- Cross wall inside the welded steel pedestal of a take-out robot. It keeps the two side plates square to each other and is welded to these alone; they are welded to the foot and the top plate.
- Side plates: 7.94 mm thick, inner faces 130.5 mm apart.
- Foot: its upper face is the datum. The top plate's underside lies 326.5 mm above it.
- Load: the fore-and-aft drives can push across the pedestal with 1,600 N, from as far as 1,500 mm along the beam, so they also twist it. Two such walls, 223 mm apart, share this; the 1,500 mm counts from midway between them.
- The finished weldment is heated for stress relief and then painted. Air must be able to pass from one side of the wall to the other.
- Indoors, some oil mist.
- 800 a year.

This wall works in shear, and the stress is small. I fill the space between the neighbours with one flat rectangle, 130.5 × 326.5 mm, so the upright edges meet the sides, which they are welded to, and the other two meet foot and top plate without a weld.

A 40 mm hole on the centreline, 220 mm up, lets air through during stress relief. The weakest section runs across it: (130.5 − 40) × 4.76 = 431 mm². Half of 1,600 N is 800 N. If the two walls took the twist without help from the sides, each would bear another 1,600 × 1,500 / 223 = 10,760 N. Together that gives 11,560 / 431 = 26.8 MPa, and S235 yields in shear at about 136 MPa, so strength doesn't set the thickness. I take 4.76 mm S235 because it welds readily to the heavier sides and stays flat.

Laser cutting gives outline and hole in one step, with no bends and no machining. It is painted with the pedestal.

The model, in CadQuery:

```python
"""Pedestal web."""

import cadquery as cq

BEAM_Z = 365
BEAM_WIDE = 152.4
FOOT_THICK = 24
TOP_THICK = 14.5
SIDE_THICK, SIDE_INSET, WEB_THICK = 7.94, 3, 4.76
UNDER_TOP = BEAM_Z - TOP_THICK
INSIDE = BEAM_WIDE - 2 * (SIDE_INSET + SIDE_THICK)

web = (
    cq.Workplane("YZ")
    .rect(INSIDE, UNDER_TOP - FOOT_THICK)
    .extrude(WEB_THICK)
    .translate((0, 0, (UNDER_TOP - FOOT_THICK) / 2))
)
vent = cq.Workplane("YZ").center(0, 220).circle(40 / 2).extrude(WEB_THICK)  # vent

result = web.cut(vent)
```
